At the very top of a coffee mill, an ornamental nut holds the crank on its shaft and comes off by hand for cleaning. It bears on a flat spring-steel eye, 16.4 mm across, and that face is zero height. The shaft's square end, 8.4 mm over its corners, stands 1.5 mm above the face. Above it the shaft is plain, 6 mm thick, up to 3 mm, and from there an M6 x 1 thread rises to 15.5 mm. Finger and thumb tighten the nut to about 0.5 N m, and it must clamp the crank without bottoming on the shaft. The arm of the crank comes within 13.5 mm of the axis, and nothing limits the height below 45 mm. It is handled with oily fingers in a dry kitchen and should suit a traditional mill. Yearly need: 10,000.

The nut must clamp, give a grip and finish off the mill. Its collar is 16.4 mm across, the same as the eye it presses on. A recess 3.5 mm deep swallows the square's end and the plain neck above it, so the collar and not the shaft takes the clamping force.

The M6 thread runs from there to 17 mm, 1.5 mm past the shaft's tip, in a blind hole 19 mm deep. About 12 mm of thread is engaged, plenty for zinc at finger torque.

Above the collar rises a bud with two flats 9.6 mm apart for finger and thumb, their edges rounded by 1.5 mm. A small bead and point bring the height to 29 mm.

Zinc die casting suits the ornament. The die parts between the flats, and a slide cores the recess from below. The hole is then drilled and tapped, and the nut tumbled and lacquered black.

CAD program (CadQuery, mm):

```python
"""Finial."""

import cadquery as cq

TIP_D = 6
CORNERS = 8.4
FINIAL_D, FINIAL_FLATS = 16.4, 9.6
BUD_R, BUD_H, BUD_Z, BUD_BLEND = 7.3, 25, 11.5, 1.5
FINIAL_RECESS, FINIAL_THREAD, FINIAL_HOLE = 3.5, 17, 19     # the recess takes the end of the square


def drilled(d, depth):
    """A blind hole down from z = 0, with the drill's point."""
    return (
        cq.Workplane("XZ")
        .polyline([(0, 0), (d / 2, 0), (d / 2, -depth), (0, -depth - 0.3 * d)])
        .close()
        .revolve(360, (0, 0), (0, 1))
    )


def finial_blank():
    """A bud with two finger flats, on a collar and under a bead, without its threaded hole."""
    r = FINIAL_D / 2
    bud = (
        cq.Workplane("XZ", origin=(0, 0, BUD_Z))
        .ellipseArc(BUD_R, BUD_H / 2, -90, 90, startAtCurrent=False)
        .close()
        .revolve(360, (0, 0), (0, 1))
        .intersect(cq.Workplane("XY").box(FINIAL_D, FINIAL_FLATS, 3 * BUD_H))
        .faces("|Y")
        .edges()
        .fillet(BUD_BLEND)
    )
    above = (
        cq.Workplane("XY", origin=(0, 0, FINIAL_RECESS + 0.5))
        .rect(2 * FINIAL_D, 2 * FINIAL_D)
        .extrude(2 * BUD_H)
    )
    collar = (
        cq.Workplane("XZ")
        .moveTo(0, FINIAL_RECESS)
        .lineTo(CORNERS / 2 + 0.2, FINIAL_RECESS)
        .lineTo(CORNERS / 2 + 0.3, 0)
        .lineTo(r, 0)
        .lineTo(r, 4)
        .threePointArc((6, 4.7), (4.6, 6))
        .lineTo(0, 6)
        .close()
        .revolve(360, (0, 0), (0, 1))
        .edges(cq.selectors.BoxSelector((-1, -1, FINIAL_RECESS - 0.1), (1, 1, FINIAL_RECESS + 0.1)))
        .fillet(0.4)
    )
    bead = (
        cq.Workplane("XZ")
        .moveTo(0, 22)
        .lineTo(3.2, 22)
        .threePointArc((4.1, 24.3), (3, 26.1))
        .lineTo(1.4, 26.8)
        .lineTo(1.2, 28)
        .threePointArc((0.8, 28.7), (0, 29))
        .close()
        .revolve(360, (0, 0), (0, 1))
    )
    return bud.intersect(above).union(collar).union(bead)


result = (
    finial_blank()
    .cut(drilled(TIP_D - 1, FINIAL_HOLE).rotate((0, 0, 0), (1, 0, 0), 180))
    .cut(cq.Workplane("XY").circle(TIP_D / 2).extrude(FINIAL_THREAD))
)
```
